- Seals a removable side cover on a robot's body against dust and splashing water, IP54.
- Coordinates: X along the body, Z up.
- Cover: flat, corners at (-140, -18), (-140, -146), (178, -86) and (192, -18), rounded to 8 mm.
- Opening in the body's panel: the same outline drawn in by 19 mm, corners 5 mm. It must stay free for hands and plugs.
- Eight M4 screws at (-129, -28), (-30, -28), (76, -28), (179, -28), (-129, -133), (-30, -115), (76, -95) and (170, -77).
- A steel spacer, 8 mm across and 2 long, sits on each screw and sets the gap. The spacers must not drop out while the cover is off.
- There is one cover on each side, mirrored.
- 200 a year.

The 2 mm gap is set by the spacers, so the gasket only has to fill it. Closed-cell foam, 3 mm thick, is squeezed by a third. It follows uneven paint and welded sheet with little force, so the cover does not bow between screws about 100 mm apart. Solid rubber would need far more pressure.

The gasket covers the whole 19 mm land: its outside follows the cover and its inside the opening. The eight holes are 7.6 mm, so the foam grips the 8 mm spacers and holds them when the cover is off. At least 4 mm of foam remains beside each hole.

The piece is flat and alike on both faces, so turned over it fits the other side. It is cut from sheet, holes and all.

The part in build123d (millimetres):

```python
"""Cover gasket, drawn flat: x is the body's X, y is its Z, and z runs through the thickness."""

from build123d import *

GASKET_T = 3
LIMITER_D = 8
COVER = [(-140, -18), (-140, -146), (178, -86), (192, -18)]
COVER_LAND = 19
COVER_SCREWS = [(-129, -28), (-30, -28), (76, -28), (179, -28), (-129, -133), (-30, -115), (76, -95), (170, -77)]
X, Y, Z = Vector(1, 0, 0), Vector(0, 1, 0), Vector(0, 0, 1)
UNDER = (Align.CENTER, Align.CENTER, Align.MAX)


def at(x=0, y=0, z=0, way=Z):
    """A place whose own z points along way."""
    return Plane((x, y, z), x_dir=Y if abs(way.X) > 0.9 else X, z_dir=way).location


def spots(points, z=0, way=Z):
    return [at(x, y, z, way) for x, y in points]


def shape(points, radius=0, inset=0, z=0):
    """A polygon with round corners."""
    with BuildSketch(Plane.XY.offset(z)) as sketch:
        Polygon(*points, align=None)
        if inset:
            offset(amount=-inset, kind=Kind.INTERSECTION)
        if radius:
            fillet(sketch.vertices(), radius)
    return sketch.sketch


def drill(places, d, depth):
    with Locations(*places):
        Cylinder(d / 2, depth, align=UNDER, mode=Mode.SUBTRACT)


with BuildPart() as part:
    extrude(shape(COVER, 8), GASKET_T)
    extrude(shape(COVER, 5, COVER_LAND), GASKET_T, mode=Mode.SUBTRACT)
    drill(spots(COVER_SCREWS, GASKET_T), LIMITER_D - 0.4, GASKET_T)

result = part.part
```
